A robot's forearm must not fold too far against its lower arm. Inside the elbow, one hard stop on the forearm moves between two on the lower arm, and each of those two carries a polyurethane pad. Please design one stop that serves all three places.

Room: a ring between radii 110 and 151 mm about the elbow's axis, 22 mm high between the two arms' faces. Each place has two M10 threads, 10 mm deep at least, on a line square to the radius at 130 mm from the axis, 24 mm apart. The pads are 34 mm along the radius, 40 mm wide and 19 mm high. When the forearm touches, the pad's centreline lies 20° round from the centreline of the stop on either side of it.

The elbow drive's peak and the forearm's weight press with 1,140 N m. 450 a year.

The pad wears evenly only if both faces lie flat on it. Its sides are parallel to its own centreline, 20° from the stop's, so the stop is a wedge whose flanks slant by 20°. It is symmetrical, and so fits all three places.

Radially it runs from 112 to 146 mm, as long as the pad. Its width grows from 39 to 64 mm, and the outer corners still clear the 151 mm radius by 1.6 mm. A height of 20 mm leaves 2 mm to the arm that moves past.

At 130 mm the load is 1,140 / 0.13 = 8.8 kN. It presses square to the slanted flank, and so passes the middle between the two M10 screws at 130 × (1 − cos 20°) = 7.8 mm. If friction slips, each screw takes half, 4.4 kN, and at an angle to it 8.8 × 7.8 / 24 = 2.9 kN from the twist. The worse one bears 6.0 kN together, which is 115 MPa in shear on 52 mm² of core; a class 8.8 screw yields near 370 MPa. The screws' heads sink 10.5 mm, below the surface.

S355 plate is laser-cut to the wedge, then drilled and counterbored. The flanks need no machining, since the pad takes up small errors.

The part in CadQuery (millimetres):

```python
"""Stop block."""

import math
import cadquery as cq

CLEAR = {3: 3.4, 4: 4.5, 5: 5.5, 6: 6.6, 8: 9, 10: 11, 12: 13.5, 16: 18}
SINK = {3: 6.5, 4: 8, 5: 10, 6: 11, 8: 14, 10: 17}
ELBOW_STOP_R, ELBOW_BUFFER, STOP_BLOCK, STOP_BLOCK_T, STOP_BLOCK_ANGLE, STOP_BLOCK_SCREWS = 130, (34, 40, 19), (112, 146), 20, 20, 12

STOP_BLOCK_HOLES = [(ELBOW_STOP_R, side * STOP_BLOCK_SCREWS) for side in (-1, 1)]

# Two on the lower arm and one on the forearm, with faces that lie flat on the elbow's buffers
slant = math.radians(STOP_BLOCK_ANGLE)
inner, outer = ((r, (r * math.sin(slant) - ELBOW_BUFFER[1] / 2) / math.cos(slant)) for r in STOP_BLOCK)
block = (
    cq.Workplane("XY")
    .polyline([(inner[0], -inner[1]), (outer[0], -outer[1]), outer, inner])
    .close()
    .extrude(STOP_BLOCK_T)
    .faces(">Z")
    .workplane(origin=(0, 0, STOP_BLOCK_T))
    .pushPoints(STOP_BLOCK_HOLES)
    .cboreHole(CLEAR[10], SINK[10], 10.5)
)

result = block
```
